Coils wound on a 200 V motor's steel core must be kept off its front end face, and held in place there. The core has a 70.8 mm bore and twelve teeth 10 mm wide; its slots run from radius 37 to 48 mm and open inward through 3 mm gaps, which the winding needle uses. Three radial slots in the face, 2.1 x 2.5 mm, lie at radius 48 mm and at 0, 150 and 210 degrees, each behind the middle of a tooth. The coils lie between radius 37.7 and 46.1 mm and build up 4 mm high. Live copper must stay 2.4 mm from the frame, through air or over a surface; in the slots a 0.25 mm film parts it from the steel, and runs on 2.4 mm past the core's face. A 70 mm rotor turns inside, the housing leaves 100 mm across and 9 mm of height, and 2,000 are needed a year.

The 2.4 mm of insulation sets the end plate's thickness directly. It is moulded in glass-filled, flame-retardant PBT, since twelve slots and two ring walls come out of one straight-pull mould.

The inner wall is 1.2 mm thick and the outer one 1.1 mm. Both stand 6.4 mm high, level with a 4 mm coil lying on the plate, so the turns can't slide off either way. The inner wall is cut through at each slot for the needle. Its 71.6 mm bore stays 0.4 mm behind the core's bore all round, clear of the rotor.

Three 2 mm pegs stand in the core's radial slots. They centre and clock the part, while the slots' length takes up the moulding's shrinkage, and their uneven spacing lets it fit one way only. The walls have half a degree of draft.

CAD program (CadQuery, mm):

```python
"""Front insulator."""

import math
import cadquery as cq

EDGE = 0.3
SLOTS = 12
STATOR_BORE = 70.8
TOOTH_W, TOOTH_END, SLOT_OPEN, SLOT_FILLET = 10, 46.6, 3, 0.5
TIP_BACK = 37  # the flat behind the tips, on both sides of a slot's opening: the core's tips are 1.6 thick, and 1.9 at their root; this part's are 0.4 thinner
CREEPAGE = 2.4  # the least way from a live part to the frame, through air or over a surface
CAP_ID, CAP_T, INSULATOR_DRAFT = 71.6, CREEPAGE, 0.5  # the end plate, and the walls' draft
CHEEK_T, CHEEK_H, FENCE_T = 1.2, 6.4, 1.1  # an insulator's inner and outer wall, which keep the coils in
FRONT_CAP_OD = 99.4
PEG_R = 48
PEG_ANGLES = (0, 150, 210)
PEG_D = 2
PEG_H = 2.5


def polar(radius, angle):
    return radius * math.cos(math.radians(angle)), radius * math.sin(math.radians(angle))


def lean(height, angle):
    """How far a drafted wall moves over a height."""
    return height * math.tan(math.radians(angle))


def slot_corners():
    """The corners of a slot that lies along +x: from one lip, along tooth and bottom, round to the other lip."""
    cos, sin = polar(1, 180 / SLOTS)
    back, flank, end = TIP_BACK, TOOTH_W / 2, TOOTH_END
    side = [(back, -SLOT_OPEN / 2), (back, (flank - back * sin) / cos), (end * cos + flank * sin, flank * cos - end * sin)]
    return [*side, (end / cos, 0), *[(x, -y) for x, y in side[::-1]]]


def slot():
    """A slot through the end plate, with its opening into the bore."""
    mouth = STATOR_BORE / 2 - 1
    return (
        cq.Workplane("XY")
        .polyline([(mouth, -SLOT_OPEN / 2), *slot_corners(), (mouth, SLOT_OPEN / 2)])
        .close()
        .extrude(CAP_T)
        .edges("|Z")
        .filter(lambda e: abs(e.Center().y) > SLOT_OPEN or e.Center().x > TOOTH_END)
        .fillet(SLOT_FILLET)
    )


def end_cap(outside, fence_h):
    """A plate that lies on the core's end face, z = 0, with its slots, cheeks, fence and pegs."""
    inner, outer = CAP_ID / 2, outside / 2
    cheek_lean = lean(CHEEK_H - CAP_T, INSULATOR_DRAFT)
    fence_lean = lean(fence_h - CAP_T, INSULATOR_DRAFT)
    cap = (
        cq.Workplane("XZ")
        .polyline([
            (inner, 0),
            (outer, 0),
            (outer, CAP_T),
            (outer - fence_lean, fence_h),
            (outer - FENCE_T + fence_lean, fence_h),
            (outer - FENCE_T, CAP_T),
            (inner + CHEEK_T, CAP_T),
            (inner + CHEEK_T - cheek_lean, CHEEK_H),
            (inner + cheek_lean, CHEEK_H),
            (inner, CAP_T),
        ])
        .close()
        .revolve(360, (0, 0), (0, 1))
    )

    opening = slot()
    for i in range(SLOTS):
        cap = cap.cut(opening.rotate((0, 0, 0), (0, 0, 1), (i + 0.5) * 360 / SLOTS))

    # the needle's way through the cheeks
    ways = (
        cq.Workplane("XY", origin=(0, 0, CAP_T))
        .polarArray(CAP_ID / 2, 180 / SLOTS, 360, SLOTS)
        .rect(4 * CHEEK_T, SLOT_OPEN)
        .extrude(CHEEK_H, taper=-4 * INSULATOR_DRAFT)
    )
    pegs = (
        cq.Workplane("XY")
        .pushPoints([polar(PEG_R, angle) for angle in PEG_ANGLES])
        .circle(PEG_D / 2)
        .extrude(-PEG_H)
    )
    return cap.cut(ways).union(pegs).faces("<Z").edges().chamfer(EDGE)


result = end_cap(FRONT_CAP_OD, CHEEK_H)
```
